A tracked sprayer's body and tank stand on two long rails, which tie the hull below to the body frame above.

Lengths are measured rearward from the rail's front end.
- The rail ends at 1,850, against the rear frame.
- Below, welded to it: 40 mm posts at 145, 525 and 1,325, bearers at 1,395 and 1,725, a drive plate from 1,530 to 1,745.
- Above, cross tubes are welded on, 60 mm higher than the posts' tops. Hull skin and inner cross members meet its two sides, 40 mm apart.
- An electronics shelf is screwed down with M6 at 28 and 280, and cable clips with M6 at 1,405, 1,535 and 1,665, all on the middle of the top. Only the top can be reached.
- Worst load: 4 kN spread between the posts at 525 and 1,325, shocks included.
- Outdoors, with mud and spray mix.
- 400 a year.

The neighbours set a 40 × 60 mm outline, 1,850 mm long, and most of them are welded to it. Stock box tube in S235 gives that with one saw cut at each end.

The 800 mm span decides the wall. Taken as simply supported, it bends with 4,000 × 0.8 / 8 = 400 N m. A 2.5 mm wall with rounded corners has a section modulus of about 7,500 mm³, so the stress is 53 MPa. That leaves a wide margin for the welds.

A 2.5 mm wall holds too few threads for M6, and no nut can be held inside a closed tube. The five holes are therefore 9 mm, for blind rivet nuts set from above. They go through the top wall only, and none lies in the loaded span. A drilling jig keeps them in line with the shelf and the clips.

The model, in OpenSCAD:

```openscad
// Main rail.

$fn = 96;
eps = 0.01;

LIGHT_TUBE = [25, 25, 1.5, 3];  // width, height, wall, corner radius
RAIL_TUBE = [40, 60, 2.5, 4];
TUBE = LIGHT_TUBE[0];
RIVET_NUT_HOLE = 9;  // M6: walls too thin to tap take these
BODY_X = 950;
INNER_X = BODY_X - TUBE;
SHELF_SCREW_XS = [-897, -645];
CLIP_XS = [480, 610, 740];

// Holes down from each point.
module bores(points, depth, d) {
    for (p = points)
        translate(p - [0, 0, depth])
            cylinder(d = d, h = depth + eps);
}

module rounded_rectangle(w, h, r) {
    offset(r = r)
        square([w - 2 * r, h - 2 * r], center = true);
}

// Box tube along x, from x = 0.
module box_tube(stock, length) {
    w = stock[0];
    h = stock[1];
    wall = stock[2];
    r = stock[3];
    rotate([90, 0, 90])
        linear_extrude(height = length)
            difference() {
                rounded_rectangle(w, h, r);
                rounded_rectangle(w - 2 * wall, h - 2 * wall, r - wall);
            }
}

difference() {
    box_tube(RAIL_TUBE, 2 * INNER_X);
    bores([for (x = concat(SHELF_SCREW_XS, CLIP_XS)) [INNER_X + x, 0, RAIL_TUBE[1] / 2]], 5, RIVET_NUT_HOLE);
}
```
